An air motor's shaft and a tool spindle meet end to end, up to 0.2 mm out of line. This piece passes the torque between them and nothing else: no thrust, no side load.

Each shaft ends in a steel hexagon, 11.8 mm across flats, 13.4 mm over its turned corners and 5 mm long. Taking the front hexagon's root as datum, it runs from 0 to 5 mm, the rear one from 6 to 11 mm. A 16 mm flange stands at each root. The housing around them has a 37 mm bore.

The motor is pushed in blind from behind, so the piece must already sit on the front hexagon and catch the other when the spindle is turned. Torque is 0.35 N m in work and 0.9 N m at stall, at up to 12,000 rpm, in oily air. It should run quietly without grease. We need 1,000 a year.

Acetal slides on steel without grease, stands oil and damps rattle. The piece is turned from rod, and one through hexagon is broached in it, so both ends are in line.

The hexagon is 12 mm across flats: 0.2 mm of play on each shaft end, which together takes the 0.2 mm of offset. At 10.5 mm long, the sleeve floats 0.5 mm between the flanges. Pushed fully to one side, it still holds at least 3.5 mm of the other hexagon beyond its lead-in.

At stall, with all six flats bearing near their corners, each carries 900 / (6 x 2.7) = 56 N. Over 3.5 mm of length and about 1 mm of width that is 16 MPa, and three times as much if only two flats bear. Acetal stands both.

The outside is 19 mm, which leaves 2.6 mm of wall over the corners. A 1 mm lead-in at each end opens to 14.2 mm, wider than the corners, and guides the blind entry.

CAD program (CadQuery, mm):

```python
"""Coupling."""

import math

import cadquery as cq

HEX_AF = 12
COUPLING_D = 19
COUPLING_L = 10.5
LEAD_IN = 1
PILOT_D = HEX_AF + 0.2  # the broach's pilot

coupling = (
    cq.Workplane("XY")
    .circle(COUPLING_D / 2)
    .extrude(COUPLING_L)
    .edges("%CIRCLE")
    .chamfer(0.3)
    .faces(">Z")
    .workplane()
    .hole(PILOT_D)
    .edges(cq.selectors.RadiusNthSelector(0))
    .chamfer(LEAD_IN)
    .faces(">Z")
    .workplane()
    .polygon(6, HEX_AF / math.cos(math.pi / 6))
    .cutThruAll()
)

result = coupling
```
